- Closes the large opening in a robot's steel deck, and is also the surface that carries its payload.
- Opening: 802 x 344 mm, corner radius 12.
- Threads: twelve M6 rivet nuts, with heads 2 mm proud of the deck. From the opening's centre they lie at 0, ±206 and ±412 lengthwise in two rows 183 out, plus two on the centre line at ±412.
- A 3 mm foam gasket lies round the opening and is squeezed to the height of those heads.
- Load: 80 kg (785 N), spread over the opening. A sag of 5 mm is acceptable.
- Free deck area: 880 x 430.
- One person lifts it off for service.
- Rain, sun and water jets. 2,400 a year.

A flat sheet does this job, and the question is its thickness. The cover rests on the rivet nuts' heads, so I take a strip between their two long rows, 366 mm apart, with the payload spread evenly over the opening. In 3.04 mm aluminium it sees 31 MPa and sags about 4 mm. Equipment on one small foot would dish it further and needs a spreader.

In 5052 the cover weighs 2.7 kg; steel of the same thickness would weigh 8, and one person has to lift it off. The alloy also stands weather under its powder coat.

At 850 x 392 mm it overlaps the opening by 24 mm all round, which gives room for gasket and screws. The twelve holes are 6.6 mm, with centres 13 mm from the edge. The corners are rounded to 10 mm. It is laser-cut flat, with no bends.

The part in build123d (millimetres):

```python
"""Main cover."""

from build123d import *

PLATE = 3.04
M6_CLEAR = 6.6
COVER_L = 850
COVER_W = 392
COVER_R = 10
COVER_PITCH = 206
COVER_SCREW_OUT = 183
COVER_HOLES = [(i * COVER_PITCH, j * COVER_SCREW_OUT) for i in (-2, -1, 0, 1, 2) for j in (-1, 0, 1) if j or abs(i) == 2]
length = COVER_L
width = COVER_W
radius = COVER_R
holes = COVER_HOLES
hole = M6_CLEAR
thickness = PLATE

with BuildPart() as part:
    with BuildSketch():
        RectangleRounded(length, width, radius)
        with Locations(*holes):
            Circle(hole / 2, mode=Mode.SUBTRACT)
    extrude(amount=thickness)

result = part.part
```
